- Two studs fix a clock's works to the floor of the cup round it, and take the nuts that clamp cup and back cover to the case.
- Datum: the back plate's outer face. The plate is 1.2 mm thick with 2 mm holes, 41.2 mm apart.
- Cup floor: from 2.6 to 3.1 mm behind the datum, hole 2.4 mm.
- Cover: outer face at 3.9 mm, hole 2.4 mm. A 0.5 mm washer and an M2 nut, 1.6 mm high, go on it.
- A key ring folds over one stud, with its underside at 9.65 mm.
- Forced winding puts 7 N sideways on each; a hard-driven nut pulls with about 250 N.
- The end shows on the back of the clock. Dry room.
- Yearly need: 40,000.

The nut's pull shouldn't reach the thin plate. So I give the stud a 4 mm collar, 2.6 mm long, that lands on the cup's floor: the 250 N runs from nut to collar, and the rivet in the plate only carries the works.

Cold-heading steel C10C is soft enough to rivet and strong enough for an M2 thread. The blank is headed, the thread rolled, and the piece blackened because its end is seen. A 1.96 mm neck passes the plate and is spread inside to a 2.9 mm head, 0.4 mm high.

Behind the collar a 1.74 mm relief, 0.6 mm long, lets the thread start clear of the shoulder. At that section 250 N is 105 MPa. The stud ends 7.7 mm from the plate: past the nut, and nearly 2 mm under the folded ring.

The model, in OpenSCAD:

```openscad
// Stud. Its z runs toward the back of the clock from the front plate's inner face; the datum, the back plate's outer face, is at z = 17.7.

$fn = 96;

PLATE_Y = 22.6;  // from the back of the case to the front plate's inner face
PLATE_T = 1.2;
GAP = 16.5;
PLATE_BACK = GAP + PLATE_T;
FREE = 0.04;
STUD_END = PLATE_Y + 2.8;
STUD_COLLAR = 2.6;
STUD_RIVET = 2;
SCREW = 2;
SCREW_PITCH = 0.4;

STUD_THREAD = PLATE_BACK + STUD_COLLAR + 1.5 * SCREW_PITCH;
STUD_START = GAP - 0.4;
STUD_HEAD = 2.9;
STUD_FLANGE = 4;
RELIEF = SCREW - 0.65 * SCREW_PITCH;
LEAD = 0.2;

// Outline (radius, z) of a stepped round piece, its ends chamfered.
rotate_extrude()
    polygon([
        [0, STUD_START],
        [STUD_HEAD / 2 - LEAD, STUD_START],
        [STUD_HEAD / 2, STUD_START + LEAD],
        [STUD_HEAD / 2, GAP],
        [(STUD_RIVET - FREE) / 2, GAP],
        [(STUD_RIVET - FREE) / 2, PLATE_BACK],
        [STUD_FLANGE / 2, PLATE_BACK],
        [STUD_FLANGE / 2, PLATE_BACK + STUD_COLLAR],
        [RELIEF / 2, PLATE_BACK + STUD_COLLAR],
        [RELIEF / 2, STUD_THREAD],
        [SCREW / 2, STUD_THREAD],
        [SCREW / 2, STUD_END - LEAD],
        [SCREW / 2 - LEAD, STUD_END],
        [0, STUD_END],
    ]);
```
